Please design the front end of our caulking gun, which holds the nozzle end of the cartridge. Measure from the centre of the plane where the cartridge seats.

The cartridge is 49 mm outside with a 46 mm bore, and pushes forward on that plane with up to 1,000 N through its wall. Its nozzle, on a 14.7 mm thread, points forward and is tilted in from the side. Two flat mild-steel rails, 11 mm wide and 2.28 mm thick, take the load back to the grip. They lie above and below the axis with their inner faces 51 mm apart, and end 1.5 mm behind the seat. Your part must be joined to them for good and must not narrow the gap between them.

It is used outdoors and gets smeared with sealant. We need 100,000 a year.

The piece is a shallow round cup, and at this volume it pays to draw it from sheet. I use 1.52 mm S355 in its cold-forming grade, which also welds well to the rails. Bare, it would rust outdoors, so the cup is powder-coated black with the rest of the frame, after welding.

The bore is 51 mm, in line with the rails' inner faces. The floor's inside corner has a radius of only 1.5 mm, restruck after drawing, so the floor is flat out to 24 mm from the axis, past the middle of the cartridge's wall.

Two pockets in the wall take the rails. Each has a flat just wider than the 11 mm rail, and its sides slope away to leave room for a weld along both edges. The wall is 12 mm deep, which gives each rail a 10.5 mm lap. With 500 N per rail and a throat of only 1 mm, the welds see 500 / (2 x 10.5) = 24 MPa.

The 28 mm nozzle opening is pierced after drawing, so that the draw can't stretch it. It leaves more than 6 mm round the thread for tilting the nozzle in.

CAD program (CadQuery, mm):

```python
"""Cup. The cartridge seats on z = 0."""

import math

import cadquery as cq

CUP_T = 1.52  # 16 gauge
RAIL_T = 2.28
BORE = 51
SEAT = BORE / 2
CUP_DEPTH, CUP_R, POCKET_R = 12, 1.5, 3.3  # the floor is flat under the cartridge's wall
NOZZLE_D = 28
RAIL_W = 11
POCKET = [(21, 12), (SEAT + RAIL_T, RAIL_W / 2 + 1.8)]


def both_sides(corners):
    return corners + [(-x, y) for x, y in corners[::-1]]


def cup_form(grow, depth=CUP_DEPTH):
    """The solid inside the cup's inner skin (grow 0) or outer skin (grow CUP_T); two pockets in the wall take the rails."""
    floor = cq.Workplane("XY", origin=(0, 0, -grow))
    # inset, then offset back out, to round the pockets' corners
    pockets = (
        floor.polyline(both_sides([(x, -y) for x, y in POCKET] + POCKET[::-1]))
        .close()
        .offset2D(-POCKET_R)
        .offset2D(POCKET_R + grow)
        .extrude(depth + grow)
    )
    return (
        floor.circle(SEAT + grow)
        .extrude(depth + grow)
        .union(pockets)
        # the corners where the pockets leave the round wall
        .edges("|Z")
        .filter(lambda e: abs(math.hypot(e.Center().x, e.Center().y) - SEAT - grow) < 0.01)
        .fillet(POCKET_R - grow)
        .faces("<Z")
        .edges()
        .fillet(CUP_R + grow)
    )


cup = (
    cup_form(CUP_T)
    .cut(cup_form(0))
    .faces("<Z")
    .workplane(origin=(0, 0, 0))
    .hole(NOZZLE_D)
)

result = cup
```
